- This upright frame runs fore and aft on each side of a UAV's payload bay and ties floor, nose gear and belly together. 120 a year.
- Lengths are from the nose, heights from the ground, in mm.
- Ends: a former's rear face at 300 and a 6 mm bulkhead's front face at 996. The bulkhead has a slot 18 high and 6 wide, centred at height 374; another frame uses its rear half.
- Below: the belly's inner surface, from the shell's data, with 0.1 for glue. The frame's middle plane stands 100 from the UAV's.
- Two 4 mm formers cross at 482 and 762. They are slotted above heights 375 and 360.
- Bonded to the inner face: plates at heights 391 to 400, ahead of 480, and 365 to 374, ahead of 372, and a floor rail at 370 to 382.
- Bonded to the outer face: a tray rail at 458 to 470. The tray lies on top at 470.
- Load: half of a 22 kg payload at 3 g, 324 N, and half of 520 N from the nose gear.
- Petrol and water may be present. The belly's drains lie on the UAV's middle line, at 470, 730 and 775.

Almost every edge of this frame meets something, so the work is to keep material where neighbours are glued and remove it elsewhere. It is flat, so I laser-cut it from 4 mm birch plywood and seal it.

Taken as a beam 696 mm long, with 324 N spread along it, it sees about 28 N m. Its top strip, 18 x 4 mm, lies some 89 mm above the middle of the lower one and carries about 320 N, or 4.4 MPa. The nose gear pushes up with 260 N; even at mid-length that would make only 45 N m the other way, and 7 MPa. Four millimetres is ample.

Five windows with 18 mm corners stop at height 452, which leaves the tray rail its strip. They start at 396, above the floor rail, and the foremost at 412, above the upper plate of the nose gear.

Slots open from below at 482 and 762 reach up to 375 and 360, so the formers push up into them from below and lock both ways. A tab 2.9 mm long enters the front half of the bulkhead's slot, with 1 mm free on each side, and sets the height before gluing.

Glued to the belly along its whole length, the frame would block the drains: its windows start some 50 mm higher, so petrol or water outside it would stay there. Its lower edge therefore has three notches 10 mm wide and 8 mm high, centred at 470, 730 and 775, one for each bay between the formers. They are kept free of glue. The notch at 730 lies under a window and leaves the lower strip about 40 mm deep. The payload's bending there is 27 N m, over a height of 85 mm, so the top strip still carries less than 320 N.

CAD program (CadQuery, mm):

```python
"""Front frame, drawn lying flat: x is the length from the nose, y the height from the ground, and z = 0 the frame's middle plane."""

import math
import cadquery as cq

BOND = 0.1  # bond line round ribs and frames
POD_ROWS = [(0, 0, 450, 450), (12, 22, 473, 426), (50, 49, 505, 398), (120, 86, 550, 374), (220, 123, 600, 356),
            (350, 153, 638, 346), (520, 174, 664, 342), (720, 184, 673, 341), (950, 187, 663, 343), (1200, 184, 641, 347),
            (1450, 171, 615, 354), (1650, 147, 597, 363), (1820, 120, 580, 373), (1900, 104, 570, 379), (1935, 92, 561, 386)]
POD_Z = 450
POD_WALL = 1.5
POD_FULL, POD_LEAN = {1: 3.85, -1: 3.55}, math.tan(math.radians(3))  # how square the section is above and below the parting; the raised tools' draft
GEAR_FORMER = (298, 4)
BAY_FORMER = (482, 4)
MID_FORMER = (762, 4)
FRONT_BULKHEAD = (999, 6)
FRAME_X = 100
FRAME_TOP = 470
FRAME_T = 4
SLOT_PLAY, TAB, TAB_HEIGHTS = 0.15, (18, 2.9), (374, 585)
DECK_Z = 400
FLOOR_Z = 388
FLOOR_T = 6
RAIL = (15, 12)
DRAINS, DRAIN_NOTCH = (470, 730, 775), (10, 8)  # the belly's drains; width and height of the notch abreast of each, kept free of glue


def smooth(xs, ys, x):
    """A curve through the given values that never overshoots them."""
    steps = [b - a for a, b in zip(xs, xs[1:])]
    rates = [(b - a) / h for a, b, h in zip(ys, ys[1:], steps)]
    slopes = [rates[0], *(3 * (g + h) / ((g + 2 * h) / p + (2 * g + h) / q) if p * q > 0 else 0 for p, q, g, h in zip(rates, rates[1:], steps, steps[1:])), rates[-1]]
    k = min(max(sum(v <= x for v in xs) - 1, 0), len(steps) - 1)
    t, h = (x - xs[k]) / steps[k], steps[k]
    return (1 + 2 * t) * (1 - t) ** 2 * ys[k] + t * (1 - t) ** 2 * h * slopes[k] + t * t * (3 - 2 * t) * ys[k + 1] + t * t * (t - 1) * h * slopes[k + 1]


def spread(a, b, count):
    return [a + (b - a) * k / (count - 1) for k in range(count)]


def solve(rising, low, high):
    """Where a rising function passes zero."""
    for _ in range(30):
        low, high = (low, (low + high) / 2) if rising((low + high) / 2) > 0 else ((low + high) / 2, high)
    return low


def window(u0, u1, v0, v1, radius=0):
    block = cq.Workplane("XY").box(u1 - u0, v1 - v0, 2 * FRAME_T).translate(((u0 + u1) / 2, (v0 + v1) / 2, 0))
    return block.edges("|Z").fillet(radius) if radius else block


def fullness(angle, n):
    c, s = math.cos(angle), math.sin(angle)
    r = (abs(c) ** n + abs(s) ** n) ** (-1 / n)
    return r * c, r * s


def inside(surface, y, angle, inset):
    """The point at station y that lies inset under a surface."""
    def under(v):
        normal = (surface(v, angle + 1e-3) - surface(v, angle - 1e-3)).cross(surface(v + 1e-3, angle) - surface(v, angle)).normalized()
        middle = (surface(v, 0) + surface(v, math.pi)) * 0.5
        return surface(v, angle) + normal * (inset if normal.dot(middle - surface(v, angle)) > 0 else -inset)
    v = y
    for _ in range(3):
        v = v + y - under(v).y
    p = under(v)
    return cq.Vector(p.x, y, p.z)


def pod_row(y):
    """The sizes between two rows; the first row is a round point."""
    xs = [math.sqrt(r[0]) for r in POD_ROWS]
    return [smooth(xs, [r[i] for r in POD_ROWS], math.sqrt(y)) for i in (1, 2, 3)]


def pod_point(y, angle, side, inset):
    """A point of the pod's upper (1) or lower (-1) half; the angle runs from the port rim over the crown."""
    def surface(v, a):
        half, top, bottom = pod_row(v)
        c, s = fullness(a, POD_FULL[side] - (POD_FULL[side] - 2) * math.exp(-v / 200))
        rise = (top - POD_Z if side > 0 else POD_Z - bottom) * s
        return cq.Vector((half - POD_LEAN * rise) * c, v, POD_Z + side * rise)
    return inside(surface, y, angle, inset)


def pod_height(x, y, side, inset):
    return pod_point(y, solve(lambda a: abs(x) - pod_point(y, a, side, inset).x, 0, math.pi / 2), side, inset).z


def crossing(sill):
    """Where the slots of a former and a lengthwise frame meet."""
    return (sill + 350) / 2


SILLS = {BAY_FORMER: DECK_Z, MID_FORMER: FLOOR_Z - FLOOR_T - RAIL[1]}


def face_of(station, side):
    """A frame's rear (1) or front (-1) face."""
    return station[0] + side * station[1] / 2


def frame_edge(start, end, side, thickness):
    return [(y, pod_height(FRAME_X + thickness / 2, y, side, POD_WALL + BOND)) for y in spread(start, end, 15)]


start, end = face_of(GEAR_FORMER, 1), face_of(FRONT_BULKHEAD, -1)
belly = frame_edge(start, end, -1, FRAME_T)
result = (
    cq.Workplane("XY")
    .spline(belly, parameters=list(range(len(belly))))
    .lineTo(end, TAB_HEIGHTS[0] - TAB[0] / 2)
    .lineTo(end + TAB[1], TAB_HEIGHTS[0] - TAB[0] / 2)
    .lineTo(end + TAB[1], TAB_HEIGHTS[0] + TAB[0] / 2)
    .lineTo(end, TAB_HEIGHTS[0] + TAB[0] / 2)
    .lineTo(end, FRAME_TOP)
    .lineTo(start, FRAME_TOP)
    .close()
    .extrude(FRAME_T / 2, both=True)
)
for (y, thickness), sill in SILLS.items():
    result = result.cut(window(y - (thickness + SLOT_PLAY) / 2, y + (thickness + SLOT_PLAY) / 2, 300, crossing(sill)))
for y in DRAINS:
    notch_top = pod_height(FRAME_X + FRAME_T / 2, y, -1, POD_WALL + BOND) + DRAIN_NOTCH[1]
    result = result.cut(window(y - DRAIN_NOTCH[0] / 2, y + DRAIN_NOTCH[0] / 2, 300, notch_top))
for a, b, low in ((320, 462, 412), (502, 612, 396), (632, 742, 396), (782, 870, 396), (890, 976, 396)):
    result = result.cut(window(a, b, low, FRAME_TOP - 18, 18))
```
